Riders climb onto an exercise bike by stepping on its rear floor tube, which is painted steel and slippery. This part gives them a foothold.

- Tube: 101.6 mm outside diameter, lying level.
- Fixings: four M5 threaded inserts in the tube, at 27° either side of the top and 51 mm either side of the foothold's middle. Button-head screws, M5 x 16, with heads 9.5 mm across.
- Room along the tube, from the foothold's middle: 77 mm to the tube's end and 106 mm to a bracket on the other side.
- Load: one foot carrying 1,600 N, often turning as the rider swings the other leg over.
- Wet shoes, sweat, indoor temperatures.
- One for each bike, 3,000 bikes a year.

Grip under a turning, wet shoe calls for rubber, pressed to the curve of the tube so that it lies flat without being forced. It is 5 mm thick and 120 mm long, within the room on both sides, and wraps 76° round the top, which takes in the screws at 27° with rubber to spare.

Seventeen grooves, 1 mm deep and about 4 mm apart, run along the tube. They stand across the direction in which a foot would slide off, and give water somewhere to go.

Each screw has a 10 mm pocket 2 mm deep. That leaves 3 mm of rubber under the head to clamp and keeps most of the head below the tread. The corners are rounded to 6 mm and the end edges slope back by 1 mm, so a shoe is less likely to lift them.

CAD program (FreeCAD, mm):

```python
"""Tread pad.

The origin is on the tube's axis at the foothold's middle; Z runs along the tube and Y points up, so the top is at 90 degrees."""

import FreeCAD as App
import Part
from FreeCAD import Vector

CLEAR = {5: 5.5, 6: 6.6, 8: 9, 10: 11}  # clearance holes
REAR_D = 101.6
TREAD_L = 120
TREAD_ARC = 76
TREAD_T, TREAD_SUNK = 5, 2
TREAD_SCREWS = [(90 + a, o) for a in (-27, 27) for o in (-51, 51)]

O, Z = Vector(0, 0, 0), Vector(0, 0, 1)

r, half = REAR_D / 2, TREAD_L / 2
points = [(r, -half), (r + TREAD_T, 1 - half), (r + TREAD_T, half - 1), (r, half), (r, -half)]
profile = Part.Face(Part.makePolygon([Vector(x, 0, z) for x, z in points]))
pad = profile.revolve(O, Z, TREAD_ARC)
pad.rotate(O, Z, 90 - TREAD_ARC / 2)
corners = [e for e in pad.Edges if isinstance(e.Curve, Part.Line) and e.Length < 2 * TREAD_T]
pad = pad.makeFillet(6, corners)

grooves = []
for i in range(17):
    groove = Part.makeCylinder(1, TREAD_L - 30, Vector(r + TREAD_T, 0, 15 - half))
    groove.rotate(O, Z, 90 - 32 + i * 64 / 16)
    grooves.append(groove)
pad = pad.cut(grooves)

for d, depth in ((CLEAR[5], TREAD_T + 2), (10, TREAD_SUNK)):
    for a, o in TREAD_SCREWS:
        bore = Part.makeCylinder(d / 2, depth, Vector(r + TREAD_T, 0, o), Vector(-1, 0, 0))
        bore.rotate(O, Z, a)
        pad = pad.cut(bore)

result = pad
Part.show(result)
```
